Design the wheel centre that carries a rubber tyre on a small classroom robot and turns with its gearmotor. Measured outward from the middle of the wheel's width, the motor's 3 mm shaft, 2.5 over its flat, ends at +5.8. Its 12 x 10 gearbox has its front at -3.5, with a bush 3.9 across that stands out to -2.9. The tyre's seat is 36.2 across and 12.8 wide, and its lips close in to 27.4 on both sides. The motor stalls at 37 mN m. The wheel goes on by hand without glue and is pulled off now and then by children; 20,000 a year.

Since the gearbox reaches inside the tyre's width, the hub is a cup, closed on the outer side and open toward the motor. It is moulded in ABS with 1.4 walls. The rim is 37 across at its open edge and tapers slightly with the draft, so the tyre is stretched by 0.5 to 0.8 and grips.

A boss 6 across runs in to -2.5, 0.4 short of the bush, and gives the shaft about 8 mm of bore. Stall torque presses on one half of the flat, about 0.75 from the axis: 37 / 0.75 = 49 N, or some 6 MPa over 8 x 1.1. The D bore is 0.03 under the shaft. A 0.2 crush rib on its flat takes up scatter, and a radial slit 0.8 wide lets the bore spring open. A cone at the mouth leads the shaft in.

Six ribs tie boss to rim. They are 3 high near the shaft. Only outside a 19 mm circle do they reach full depth, because the gearbox's corners reach up to 7.8 from the axis.

CAD program (CadQuery, mm):

```python
"""Hub."""

from math import radians, tan
import cadquery as cq

FINE_DRAFT = 0.6  # degrees, on rim, boss and ribs
HUB_D, HUB_W, HUB_WALL = 37, 12.8, 1.4
HUB_BEAD_D, HUB_BEAD_H = 26.8, 0.3  # a rounded bead round a shallow dish, with a collar at the shaft
HUB_DISH_D, HUB_DISH_H, HUB_COLLAR_D = 21.5, 0.2, 7
HUB_BOSS_D, HUB_BOSS_L = 6, 8.9
HUB_RIBS, HUB_RIB_T, HUB_RIB_LOW = 6, 1, 3
HUB_CLEAR_D = 19  # room for the gearbox
HUB_SLIT_W, HUB_SLIT_L = 0.8, 6.5
HUB_GRIP = 0.03  # interference of the bore on the shaft
CRUSH_W, CRUSH_H = 0.7, 0.2  # a rib on the flat, which the shaft crushes; it takes up the moulding's scatter
SHAFT_D = 3
SHAFT_FLAT = 2.5


def make_hub():
    """A cup about z, closed on the outer side; the gearbox reaches into it."""
    face, floor = HUB_W / 2, HUB_W / 2 - HUB_WALL
    lean = HUB_W * tan(radians(FINE_DRAFT))
    rim, bore = HUB_D / 2, HUB_D / 2 - HUB_WALL
    dish, collar = face - HUB_DISH_H, HUB_COLLAR_D / 2
    hub = (
        cq.Workplane("XZ")
        .moveTo(HUB_BEAD_D / 2, face)
        .threePointArc(((HUB_BEAD_D + HUB_DISH_D) / 4, face + HUB_BEAD_H), (HUB_DISH_D / 2, face))
        .lineTo(HUB_DISH_D / 2 - HUB_DISH_H, dish)
        .lineTo(collar, dish)
        .lineTo(collar - HUB_DISH_H, face)
        .lineTo(0, face)
        .lineTo(0, floor)
        .lineTo(bore - lean, floor)
        .lineTo(bore, -face)
        .lineTo(rim, -face)
        .lineTo(rim - lean, face)
        .close()
        .revolve(360, (0, 0, 0), (0, 1, 0))
        .edges("%CIRCLE")
        .filter(lambda e: e.radius() > bore - 1 and e.Center().z > 0)
        .fillet(0.8)
    )

    inside = cq.Workplane("XY", origin=(0, 0, floor))
    hub = hub.union(inside.circle(HUB_BOSS_D / 2).extrude(HUB_WALL - HUB_BOSS_L, taper=FINE_DRAFT))
    for start, height in ((HUB_BOSS_D / 2 - 0.5, HUB_RIB_LOW), (HUB_CLEAR_D / 2, HUB_W - HUB_WALL)):
        end = bore + HUB_WALL / 3
        ribs = (
            cq.Workplane("XY", origin=(0, 0, floor))
            .polarArray((start + end) / 2, 180 / HUB_RIBS, 360, HUB_RIBS)
            .rect(end - start, HUB_RIB_T + 0.15)
            .extrude(-height, taper=FINE_DRAFT)
        )
        hub = hub.union(ribs)

    # D bore of the N20 shaft, and the slit that lets it spring
    flat = SHAFT_D / 2 - SHAFT_FLAT
    profile = (
        cq.Sketch()
        .circle((SHAFT_D - HUB_GRIP) / 2)
        .push([(flat - SHAFT_D / 2, 0)])
        .rect(SHAFT_D, SHAFT_D, mode="s")
        .reset()
        .polygon([(flat, -CRUSH_W / 2), (flat + CRUSH_H, 0), (flat, CRUSH_W / 2), (flat, -CRUSH_W / 2)], mode="s")
        .push([(HUB_SLIT_L / 2, 0)])
        .rect(HUB_SLIT_L, HUB_SLIT_W)
        .reset()
        .clean()
    )
    hub = hub.cut(cq.Workplane("XY").placeSketch(profile).extrude(HUB_W, both=True))

    lead_in = cq.Solid.makeCone(SHAFT_D / 2 + 0.3, SHAFT_D / 2 - 0.8, 1.1, pnt=cq.Vector(0, 0, face - HUB_BOSS_L))  # lead-in
    return hub.cut(cq.Workplane(obj=lead_in))


result = make_hub()
```
